- One of eight levelling feet under a wire saw of at most 4,000 kg, coolant included. It stands on a concrete shop floor.
- Datum: the floor on the foot's axis, z upward.
- The iron bed has a lug from z = 68 to 130 mm with a vertical M30 through thread. Above the lug, a pocket of 100 x 130 mm is free up to z = 272 mm. Over the two rear feet, the closed sheet floor of the electrical bay lies at z = 280 mm.
- Adjustment: the bed must go 4 mm up and 25 mm down from there. It is set from above, with the machine's weight on the foot, and must then stay put.
- Load: 4,000 x 9.81 / 8 = 4.9 kN when level. During levelling two diagonal feet may carry nearly everything, or 20 kN each.
- Surroundings: 20 to 25 °C, with drips of water-based coolant.
- Needed: 320 a year.

The foot has to lift a loaded machine and be reached only from above, so pad, screw and key end are one piece, turned from C45 and blackened.

- **Thread:** M30 from 40 to 160 mm above the floor. This covers the lug, a 25.6 mm lock nut on top of it and the adjustment both ways. At 20 kN the thread's core sees 20,000 / 520 = 38 MPa.
- **Key end:** a 19 mm square, 20 mm high, stands above the lock nut, so a socket key can turn the foot while the nut is slack. This end is only 25 mm across and passes through the lug's thread from below. Over the two rear feet, the bay's floor lies 100 mm above the squares. Closed, it shuts out the key, and these two can't be set from above, so the floor's designer is asked for a 100 mm hole on the axis of each, with a screwed cover. A ratchet then has 78 mm of height between the floor and the lowest wiring duct, with the bay's doors open and the main switch off.
- **Pad:** 95 mm across, with its lower edge rounded by 4 mm. The flat that remains is 87 mm wide and presses on the floor with 20,000 / 5,945 = 3.4 MPa at worst.
- **Neck:** a cone widens the 30 mm stem to 44 mm where it meets the pad.

CAD program (build123d, mm):

```python
"""Foot."""

from build123d import *

FOOT_PAD = 95
FOOT_THREAD = 30
FOOT_STUD, FOOT_H = (40, 160), 180  # the thread's two ends
CUT = Mode.SUBTRACT
PLANES = {"x": Plane.YZ, "y": Plane.XZ, "z": Plane.XY}
WAYS = {"x": Vector(1, 0, 0), "y": Vector(0, 1, 0), "z": Vector(0, 0, 1)}


def prism(sketch, start, end, axis="z", mode=Mode.ADD):
    extrude(Pos(WAYS[axis] * min(start, end)) * PLANES[axis].location * sketch, amount=abs(end - start), dir=WAYS[axis], mode=mode)


def turned(*half_section, mode=Mode.ADD):
    revolve(Plane.XZ * outline(*half_section), axis=Axis.Z, mode=mode)


def outline(*corners):
    """A polygon; a third number rounds that corner."""
    points = [c[:2] for c in corners]
    if sum(a[0] * b[1] - b[0] * a[1] for a, b in zip(points, points[1:] + points[:1])) < 0:
        points.reverse()
    with BuildSketch() as sketch:
        Polygon(*points, align=None)
        for u, v, radius in (c for c in corners if len(c) == 3):
            fillet(sketch.vertices().sort_by_distance((u, v, 0))[0], radius)
    return sketch.sketch


def oblong(w, h, radius=0, at=((0, 0),)):
    with BuildSketch() as sketch:
        with Locations(*at):
            RectangleRounded(w, h, radius) if radius else Rectangle(w, h)
    return sketch.sketch


r = FOOT_THREAD / 2
with BuildPart() as foot:
    turned((0, 0), (FOOT_PAD / 2, 0, 4), (FOOT_PAD / 2, 17, 5), (22, 21), (r, 28), (r, FOOT_STUD[1] - 2.5), (r - 2.5, FOOT_STUD[1]), (r - 2.5, FOOT_H - 1), (r - 3.5, FOOT_H), (0, FOOT_H))
    prism(oblong(FOOT_PAD, FOOT_PAD) - oblong(19, 19), FOOT_STUD[1], FOOT_H, mode=CUT)  # square for the spanner

result = foot.part
```
